- Makes a glowing-tile gas burner light reliably from one spark at its left end.
- Datum: the burner's front face (forward is positive) and the line of two M4 screws that already hold the burner, at x = 0, z = ±37.
- Tile: 44 mm high, flush with the face, from x = -3 to the right. Gas seeps from its whole surface, and it glows at about 850 °C.
- Electrode: foot centred at x = -40, from z = -7 to 20, with a screw head. Its 2 mm wire runs 13 mm in front of the face to x = 21, then turns forward and ends 22 mm from the face.
- The spark must jump 4 mm from the wire's tip to this part, and nowhere else.
- The flame must then spread to the right.
- Food turns in front: stay within 40 mm of the face.
- One per grill, 2,000 a year.

Gas from the tile's first ports would drift away before the spark finds it, so the cover traps it. It is a hat-shaped channel, closed at the left end and open at the right, where the flame runs out over the tile.

Inside, it is 52 mm high and 26 mm deep. The wire's tip ends 22 mm out, so the gap to the roof is 4 mm. Every other bare part of the wire is further from the metal, so the spark stays at the tip.

The channel is 106 mm long. It reaches past the electrode's foot on the left and covers the first 56 mm of tile. Flanges above and below have 4.5 mm holes for the burner's own screws.

It is 1.2 mm stainless 304, laser-cut and bent, with open corners. The steel scales above about 870 °C, so next to an 850 °C tile its margin is small.

The part in CadQuery (millimetres):

```python
"""Electrode cover. The burner's front face is y = 0, and forward is -y."""

import cadquery as cq

T = 1.2
RELIEF = 3
CLEAR = 4.5
SIDES = (1, -1)
CHAMBER_SCREWS = [(x, s * 37) for x in (-205, 0, 205) for s in SIDES]
COLLECTOR_H = 26


def round_off(sheet, corners, r):
    """Rounds the edges of a bent sheet that are nearest to the given points."""
    edges = [sheet.edges(cq.selectors.NearestToPointSelector(p)).val() for p in corners]
    return sheet.newObject(edges).fillet(r)


h, end = COLLECTOR_H, 53

# Channel with a flange along each side
channel = (
    cq.Workplane("YZ", origin=(RELIEF - end, 0, 0))
    .polyline([
        (0, -44), (0, -26), (-h, -26), (-h, 26), (0, 26), (0, 44),
        (-T, 44), (-T, 26 + T), (-h - T, 26 + T),
        (-h - T, -26 - T), (-T, -26 - T), (-T, -44),
    ])
    .close()
    .extrude(2 * end - RELIEF)
)
channel = round_off(
    channel, [(0, y, s * z) for y, z in ((-h, 26), (-T, 26 + T)) for s in SIDES], T
)
channel = round_off(
    channel, [(0, y, s * z) for y, z in ((0, 26), (-h - T, 26 + T)) for s in SIDES], 2 * T
)

# End wall, bent back from the roof toward the burner
wall = (
    cq.Workplane("XY", origin=(0, 0, -23))
    .polyline([
        (-end, -2), (-end, -h - T), (0, -h - T),
        (0, -h), (-end + T, -h), (-end + T, -2),
    ])
    .close()
    .extrude(46)
)
wall = round_off(wall, [(-end + T, -h, 0)], T)
wall = round_off(wall, [(-end, -h - T, 0)], 2 * T)

# Screw holes through the flanges
holes = (
    cq.Workplane("XZ")
    .pushPoints([(0, z) for x, z in CHAMBER_SCREWS[:2]])
    .circle(CLEAR / 2)
    .extrude(3, both=True)
)

result = channel.union(wall).cut(holes)
```
